Seal the flat joint between the two castings of a drone's motor pod, which holds live electronics and is rinsed daily. Motor heat reaches the joint.

Take the rotor axis as datum, x outward along the arm. The pod is symmetrical about x. Its faces are 0.8 mm apart when screwed shut. The drum is 72 mm outside and 67 inside. Each side's flange runs through (-65, 22), (-44, 22), (-22, 28), (24, 26) and (38.5, 25), with 3 mm corners. In front, the lamp housing carries the faces on to x = 42, out to y = ±16. An M3 screw passes at (34, 21).

Two other seals interrupt the joint, and there must be no gap at either. At x = -45 to -41 a round rubber plug, 28 mm across, closes the end of the 30 mm arm tube, which lies in the neck from there inward. At x = 37.4 to 39.4 a rubber frame surrounds the lamp's lens; its sides stand at y = ±14.5 before it is squeezed.

Each of 12,000 pods a year needs both sides sealed.

The plug and the lens frame cut the joint into two separate sides, so a ring won't do. I make one strip for a side; turned over, it fits the other. That is one die and 24,000 pieces a year.

Silicone sheet stands the heat. It is 1 mm thick in a 0.8 mm gap, a squeeze of 20 per cent.

The corners where three seals meet are what leaks, so the strip's ends overlap their neighbours. Its inner edge lies at y = 13.5 beside the plug, whose radius is 14, and at y = 14.1 beside the lens frame, which stands at 14.5. Both are pressed as the pod closes. The strip also runs on beside the tube to x = -66.

Elsewhere it follows the flange, and reaches 0.5 mm inside the drum's wall so that the whole metal face is covered. One 3.4 mm hole takes the front screw and locates the strip's front end while the cover goes on. The strip can still turn about that screw, and 0.5 mm outward at the plug would use up the overlap, so its rear end is laid against the arm tube before the cover closes.

The model, in FreeCAD:

```python
"""Pod gasket. One side of the pod's joint; its ends press into the neck grommet and the lens seal."""

import FreeCAD as App
import Part
from FreeCAD import Vector

CLEAR = {3: 3.4, 4: 4.5, 5: 5.1}
OUTER_D, OUTER_WALL = 30, 1.5
SEAL_T = 2
POD_R = 36
POD_WALL = 2.5
NECK_END = -88
TUBE_STOP = -45
POD_SCREWS = [(x, side * 21) for x in (-83, -74, 34) for side in (1, -1)]
LENS_HALF = 13
LENS_SEAL_X = 37.4
LENS_GLAND = 1.2


def both_sides(half):
    """A closed outline from its half at +y."""
    return [*half, *((x, -y) for x, y in reversed(half) if y)]


def prism(points, height):
    """A polygon on the XY plane, extruded upwards."""
    corners = [Vector(x, y, 0) for x, y in points]
    return Part.Face(Part.makePolygon(corners + corners[:1])).extrude(Vector(0, 0, height))


POD_FLANGE = both_sides([(NECK_END, 25), (-69, 25), (-65, 22), (-44, 22), (-22, 28), (24, 26), (38.5, 25)])

neck, lens, end = OUTER_D / 2 - OUTER_WALL, LENS_HALF + LENS_GLAND - 0.1, LENS_SEAL_X + SEAL_T + 0.6

# Only these flange corners show; the others lie within the ring or outside the gasket
flange = prism(POD_FLANGE, 1)
rounded = [Vector(x, y, 0.5) for x, y in ((-65, 22), (-44, 22), (38.5, 25))]
flange = flange.makeFillet(3, [e for e in flange.Edges if any(e.CenterOfMass.distanceToPoint(p) < 0.01 for p in rounded)])

gasket = flange.multiFuse([
    Part.makeCylinder(POD_R, 1),
    Part.makeBox(end - 30, 16, 1, Vector(30, 0, 0)),
])
gasket = gasket.cut(Part.makeCylinder(POD_R - POD_WALL - 0.5, 1))
gasket = gasket.common(prism([
    (-66, OUTER_D / 2 + 0.2),
    (TUBE_STOP + 0.2, OUTER_D / 2 + 0.2),
    (TUBE_STOP + 0.2, neck),
    (0, neck),
    (0, lens),
    (end, lens),
    (end, 50),
    (-66, 50),
], 1))
for x, y in POD_SCREWS[-2:-1]:
    gasket = gasket.cut(Part.makeCylinder(CLEAR[3] / 2, 1, Vector(x, y, 0)))

result = gasket.removeSplitter()
Part.show(result)
```
